This rod joins the piston of an air gripper to the yoke that drives its jaws. Measure from the rod's piston end.

The piston has an 8 mm socket, 4 mm deep. An M4 screw comes through the socket's floor and reaches 4.8 mm into the rod. No air may leak through this joint. The yoke's rear face lies at 17.5 mm and has a 5 mm hole, 1.8 mm deep. An M3 screw through the yoke ends at 14.5 mm. The yoke lines itself up in its own guide before that screw is tightened, so the joint must let it shift by 0.1 mm.

Between the two, the rod slides in an 8.00 mm bronze bush and an 8 × 1.5 O-ring. At 8 bar it pulls 350 N and pushes 390 N. A blocked jaw also bends its yoke end with 3.2 N m. 400 a year.

The O-ring and the bush both want a smooth rod that doesn't rust, so it is turned from 303 stainless, which cuts freely, and polished. The diameter is 7.97 mm, for 0.03 mm of play in the bush.

The shoulder at 17.5 mm carries the yoke. Ahead of it a 4.8 mm pilot, 1.5 mm long, has 0.2 mm of play in the yoke's hole, so the yoke can settle before the screw clamps it. 

A groove 1.5 mm wide and 6.5 mm in diameter, centred 1.9 mm from the piston end, takes a 6.5 × 1 O-ring. In the 8 mm socket it is squeezed from 1 to 0.75 mm. The M4 and M3 holes are blind, with more than 3 mm of solid metal between them, so no air passes along the middle.

The M3 screw is the weak link: with a jaw blocked it needs (350 + 3,200 / 3.7) / 5.03 = 240 MPa of preload.

CAD program (build123d, mm):

```python
"""Piston rod. Along Z, from the piston's end to the yoke's."""

from math import radians, tan
from build123d import *

PITCH = {3: 0.5, 4: 0.7, 5: 0.8}
TAP_LEAD, RUN_OUT = 2.5, 1.6  # pitches: the tap's tip past the full thread, and the drilled hole past the tap's tip
POINT = 140  # drill point
EDGE = 0.2
LEAD_IN = 0.3
YOKE_ROOM_DEPTH = 11.6
BORE, STROKE, BORE_FLOOR_X = 25, 5, -19.5
ROD_BORE = 8
ROD_D = ROD_BORE - 0.03
PISTON_L = 7.5
PISTON_X = BORE_FLOOR_X - STROKE
ROD_L, ROD_IN_PISTON = 19, 4
ROD_X = PISTON_X - ROD_IN_PISTON
PILOT_D, PILOT_PLAY = 5, 0.2  # the rod's pilot in the yoke has play, so that the yoke lines up in its guide before it is screwed tight
SPIGOT_GROOVE_D = 6.5
SPIGOT_GROOVE_W = 1.5
SPIGOT_GROOVE_Z = 1.9
PISTON_SCREW = (4, 8)
HEAD_SUNK = 0.3
END_SPARE = 0.6  # room beyond each end of the stroke, so that only the piston meets a stop
YOKE_NOSE_X, YOKE_SCREW = 6, (3, 20)
YOKE_REAR_X = END_SPARE - YOKE_ROOM_DEPTH
PILOT_L = ROD_X + ROD_L - YOKE_REAR_X
YOKE_GRIP = YOKE_SCREW[1] - (YOKE_NOSE_X - ROD_X - ROD_L)
PISTON_GRIP = PISTON_SCREW[1] + HEAD_SUNK - (PISTON_L - ROD_IN_PISTON)
ABOVE = (Align.CENTER, Align.CENTER, Align.MIN)


def tap_depths(m, grip):
    """Depth of the tap's tip, and of the drilled hole, for a full thread as long as grip."""
    return grip + TAP_LEAD * PITCH[m], grip + (TAP_LEAD + RUN_OUT) * PITCH[m]


def hole(*steps, mouth=0.0, point=False):
    """A stepped hole down from z = 0: (diameter, depth) each, with a chamfered mouth and a drill's point."""
    r = steps[0][0] / 2
    outline, top = [(0, 0)] + [(r + mouth, 0)] * bool(mouth), mouth
    for d, depth in steps:
        outline += [(d / 2, -top), (d / 2, -depth)]
        top = depth
    outline.append((0, -top - point * steps[-1][0] / 2 / tan(radians(POINT / 2))))
    return revolved(outline)


def tapped(m, grip, mouth=EDGE):
    thread, drilled = tap_depths(m, grip)
    return hole((m, thread), (m - PITCH[m], drilled), mouth=mouth, point=True)


def revolved(outline):
    """A solid about Z from its half section: (radius, z) points, with a third size where the corner is rounded."""
    with BuildPart(mode=Mode.PRIVATE) as turned:
        with BuildSketch(Plane.XZ) as section:
            with BuildLine():
                Polyline(*[point[:2] for point in outline], close=True)
            make_face()
            for r, z, blend in (point for point in outline if len(point) == 3):
                fillet(near(section.vertices(), r, z), blend)
        revolve(axis=Axis.Z)
    return turned.part


def face_at(origin, normal):
    return Plane(origin=origin, z_dir=normal)


def cut(tool, *planes):
    with Locations(*planes):
        add(tool, mode=Mode.SUBTRACT)


def near(vertices, x, y):
    return vertices.sort_by_distance((x, y, 0))[0]


def groove(d, width, middle):
    """Cuts an O-ring's groove, down to diameter d, round the piece being built."""
    cut(revolved([(d / 2, -width / 2), (BORE, -width / 2), (BORE, width / 2), (d / 2, width / 2)]), Location((0, 0, middle)))


with BuildPart() as rod:
    Cylinder(ROD_D / 2, ROD_L - PILOT_L, align=ABOVE)
    chamfer(rod.edges().filter_by(GeomType.CIRCLE), LEAD_IN)
    Cylinder((PILOT_D - PILOT_PLAY) / 2, ROD_L, align=ABOVE)
    chamfer(rod.edges().group_by(Axis.Z)[-1], LEAD_IN)
    groove(SPIGOT_GROOVE_D, SPIGOT_GROOVE_W, SPIGOT_GROOVE_Z)
    cut(tapped(YOKE_SCREW[0], YOKE_GRIP), Location((0, 0, ROD_L)))
    cut(tapped(PISTON_SCREW[0], PISTON_GRIP), face_at((0, 0, 0), (0, 0, -1)))

result = rod.part
```
